Please design one of the two crossing blades of a hand-held claw clipper. Origin on the pivot, x to the nose, y to this blade's handle; the blade lies below the shear plane, z = 0.

- Pivot: it must turn with a 6 mm bolt whose flats, 5 mm apart and parallel to x, reach z = -2.2. A nut clamps against the outer face through a thin guard.
- Opposing blade: locked, it covers everything above y = -0.3 at x = 23.3. Overlap it by 0.5 mm. Claws up to 6 mm must stay centred there.
- Latch: a face of 6.4 mm radius about (-13.7, -9.6), from -1° to -23°, holds this blade shut with 48 N.
- Plastic handle round the steel: y 9 to 19 at x = -40, 11 to 20 at -60, 10 to 19 at -80. Its spring pocket, 7.4 mm wide at x = -23.2, reaches y = 8.

The hand presses with 200 N, as far back as x = -83. Damp storage; 200,000 a year.

The blade must hold an edge, stay free of rust and carry the hand's force, so it is stainless 420, stamped, hardened and ground. At 2.5 mm it is thicker than the bolt's flats are long, so the nut clamps on steel. The pivot hole is shaved to 5.05 mm across its flats, which keys the bolt.

A concave edge of 5.7 mm radius centres the claw. It reaches y = 0.3, for 0.6 mm of overlap. Its 45° bevel is on the outer face, which leaves the shear face flat.

A pointed heel below the pivot rests on the latch. Behind, the tang steps up to y = 9.3 and leaves 1.3 mm of plastic over the spring pocket. The stress is highest 43 mm behind the pivot, where the tang is 4.1 mm deep: 200 x 40 / (2.5 x 4.1² / 6) = 1,140 MPa, against a yield near 1,400. It runs on to x = -80, so steel backs nearly the whole grip. Plastic fills a 3.5 mm hole and anchors it.

The model, in FreeCAD:

```python
"""Upper blade."""

from math import radians, sin, tan

import FreeCAD as App
import Part
from FreeCAD import Vector

BLADE_T = 2.5
PIVOT_HOLE, HOLE_FLATS = 6.1, 5.05  # round in the lower blade, with two flats in the upper
JAW = [(-7, 14.3, 5), (18.8, 3.2, 1.3), (20.7, 0.6, 4.7), (25.9, 0.6, 4.6), (27.7, 2.9, 1.3), (30.9, 2.9, 1.3),
       (31.6, -1.6, 10), (29.9, -6.2, 2.5), (-7.45, -11.55, 0.6), (-7.25, -9.7, 0.8), (-5.2, -7.9, 3),
       (-8.8, 1.2, 6)]
TANG = [(-12, 4.2, 3), (-18.6, 4.8, 2), (-18.6, 9.3, 1.5), (-28, 9.3, 6), (-44, 13.8, 20), (-62, 14, 40),
        (-80, 13.4, 1.5), (-80, 16.8, 1.5), (-63, 18.2, 40), (-46, 18.1, 30), (-24, 14.6, 20)]  # backs the grip
NOTCH, NOTCH_R, EDGE_ANGLE = (23.3, 6), 5.7, 45
ANCHOR, ANCHOR_D = (-13.7, 9.6), 3.5  # hole in the tang, filled by the handle's plastic


def outline(corners):
    """A face through (x, y, radius) corners."""
    points = [Vector(x, y, 0) for x, y, _ in corners]
    arcs = []
    for i, (_, _, radius) in enumerate(corners):
        corner = points[i]
        back = (points[i - 1] - corner).normalize()
        ahead = (points[(i + 1) % len(points)] - corner).normalize()
        half = back.getAngle(ahead) / 2
        reach = radius / tan(half)  # from the corner to where the arc starts and ends
        middle = (back + ahead).normalize() * (radius / sin(half) - radius)
        arcs.append((corner + back * reach, corner + middle, corner + ahead * reach))

    edges = []
    for i, (start, middle, end) in enumerate(arcs):
        edges.append(Part.LineSegment(arcs[i - 1][2], start).toShape())
        edges.append(Part.Arc(start, middle, end).toShape())
    return Part.Face(Part.Wire(edges))


def blade():
    """What both blades share: jaw, heel, tang and bevel."""
    plate = outline(JAW + TANG).extrude(Vector(0, 0, -BLADE_T))
    anchor = Part.makeCylinder(ANCHOR_D / 2, BLADE_T, Vector(*ANCHOR, -BLADE_T))
    # the bevel, on the outer face
    bevel = Part.makeCone(NOTCH_R + BLADE_T / tan(radians(EDGE_ANGLE)), NOTCH_R, BLADE_T,
                          Vector(*NOTCH, -BLADE_T))
    return plate.cut(anchor).cut(bevel)


pivot = Part.makeCylinder(PIVOT_HOLE / 2, BLADE_T, Vector(0, 0, -BLADE_T)).common(
    Part.makeBox(2 * PIVOT_HOLE, HOLE_FLATS, 4 * BLADE_T, Vector(-PIVOT_HOLE, -HOLE_FLATS / 2, -2 * BLADE_T))
)

result = blade().cut(pivot).removeSplitter()
Part.show(result)
```
